A floor sensor for a school robot is packed as a 20 mm cube, plugged to the left or right of a carrier block. This is its upper shell. Datum: the cube's middle.
- Lower shell: meets at z -2.5. Its spigot is 17.7 mm square up to z 1.3, with a barb 7 mm wide on each x side, flat below at z -1.3, reaching x ±9.3.
- Board: 17.4 mm square, 1.6 thick, underside at z 1.3.
- Connector on the board: 12.4 x 5.75 mm, centred at (1.2, -5.6), up to z 9.9. Its plug enters from above.
- Carrier's sockets, 6.4 mm square and at least 8.2 deep: at x 5, z 5 against the +y face, or at x -5, z 5 against the -y face.
- The board must be visible. It must survive drops.
- 60,000 a year, closed by hand without screws.

Clear polycarbonate shows the board and is tough enough for a snap. The shell is injection moulded, with four slides for its square sides.

Walls and ceiling are 1.1 mm, which leaves 17.8 mm inside for the 17.7 mm spigot. Two windows, 8 mm wide, take the barbs. Their lower edge is 0.15 mm below the barbs, and six ribs from the ceiling stop 0.2 mm above the board. With that room the thickest board still lets the barbs drop in; a thinner one can move a little.

A stud stands on each of two opposite faces, so one shell fits either side of the carrier, and the spare stud takes further blocks. Both are 8 mm long, since a single stud holds the whole sensor. The opening in the top is 12.8 x 6.15 mm, 0.2 mm clear all round the connector.

The model, in CadQuery:

```python
"""Sensor top."""

import math
import cadquery as cq

PITCH = 10
CUBE = 2 * PITCH
CELL = PITCH / 2  # middle of a stud or socket from the middle of a face
EDGE = 0.6  # radius of a block's edges
FLOOR_R = 0.4  # inside the shell, between ceiling and walls, and round the bottom of a stud's bore
DRAFT = 0.55
SOCKET = 6.4  # between a socket's walls and ribs
LEAD_IN = 0.3
STUD_GRIP = 0.07
STUD_LENGTH = 8
STUD_TIP = 6.1
STUD_BORE = 4
BORE_CORNER = 0.55
BOARD_T = 1.6
XH = dict(pitch=2.5, over=4.9, height=5.75)  # JST XH, top entry
SENSOR_SPLIT = -2.5
SENSOR_WALL = 1.1
SENSOR_BOARD_Z = 1.3
SENSOR_RIBS = (-5.5, 0, 5.5)
LATCH_W = 7
LATCH_Z = (-1.3, 0.4)
BOARD_ROOM, LATCH_PLAY = 0.2, 0.15  # over the board and under the barbs, so that the thickest board lets them drop in
SENSOR_PORT = (1.2, -5.6)
SENSOR_WAYS = 4
UPWARD = (True, True, False)


def rounded_square(size, corner):
    return cq.Sketch().rect(size, size).vertices().fillet(corner)


def square_core(size, length):
    """A square hollow with round corners, from its open end at z = length down to z = 0."""
    return (
        cq.Workplane("XY", origin=(0, 0, length))
        .workplane(invert=True)
        .rect(size, size)
        .extrude(length, taper=DRAFT)
        .edges("not #Z")
        .fillet(BORE_CORNER)
        .faces("<Z")
        .edges()
        .fillet(FLOOR_R)
    )


def stud(length=STUD_LENGTH):
    """A hollow square stud on z = 0, with a narrowed tip."""
    root, waist = SOCKET + STUD_GRIP, length / 2
    return (
        cq.Workplane("XY")
        .placeSketch(rounded_square(root, 0.6))
        .extrude(waist, taper=DRAFT)
        .faces(">Z")
        .extrude(waist, taper=math.degrees(math.atan2((root - STUD_TIP) / 2, waist)))
        .faces(">Z")
        .edges()
        .chamfer(LEAD_IN)
        .cut(square_core(STUD_BORE, length))
    )


def socket_width(ways, pitch, over, **_):
    return (ways - 1) * pitch + over


SENSOR_INSIDE = CUBE - 2 * SENSOR_WALL
SENSOR_TOP = SENSOR_BOARD_Z + BOARD_T


def sensor_half():
    upper = cq.Workplane("XY", origin=(0, 0, SENSOR_SPLIT)).box(
        2 * CUBE, 2 * CUBE, PITCH - SENSOR_SPLIT, centered=UPWARD
    )
    return cq.Workplane("XY").box(CUBE, CUBE, CUBE).edges().fillet(EDGE).intersect(upper)


def sensor_room():
    return (
        cq.Workplane("XY", origin=(0, 0, SENSOR_SPLIT))
        .placeSketch(rounded_square(SENSOR_INSIDE, 0.55))
        .extrude(PITCH - SENSOR_WALL - SENSOR_SPLIT, taper=DRAFT)
        .faces(">Z")
        .edges()
        .fillet(FLOOR_R)
    )


def make_sensor_top():
    ceiling = PITCH - SENSOR_WALL

    rib_x = (7.7, PITCH - 0.5)
    ribs = (
        cq.Workplane("XY", origin=(0, 0, ceiling))
        .workplane(invert=True)
        .pushPoints([(s * sum(rib_x) / 2, y) for s in (-1, 1) for y in SENSOR_RIBS])
        .rect(rib_x[1] - rib_x[0], 1.2)
        .extrude(ceiling - SENSOR_TOP - BOARD_ROOM, taper=DRAFT)
    )

    port = cq.Workplane("XY", origin=(*SENSOR_PORT, ceiling - FLOOR_R)).box(
        socket_width(SENSOR_WAYS, **XH) + 0.4,
        XH["height"] + 0.4,
        PITCH - ceiling + FLOOR_R,
        centered=UPWARD,
    )

    latch_z = (LATCH_Z[0] - LATCH_PLAY, LATCH_Z[1] + 0.3)
    latches = cq.Workplane("XY", origin=(0, 0, latch_z[0])).box(
        CUBE, LATCH_W + 1, latch_z[1] - latch_z[0], centered=UPWARD
    )

    side_stud = stud().rotate((0, 0, 0), (1, 0, 0), -90).translate((CELL, PITCH, CELL))

    return (
        sensor_half()
        .cut(sensor_room())
        .union(ribs)
        .cut(port)
        .cut(latches)
        .union(side_stud)
        .union(side_stud.rotate((0, 0, 0), (0, 0, 1), 180))
    )


result = make_sensor_top()
```
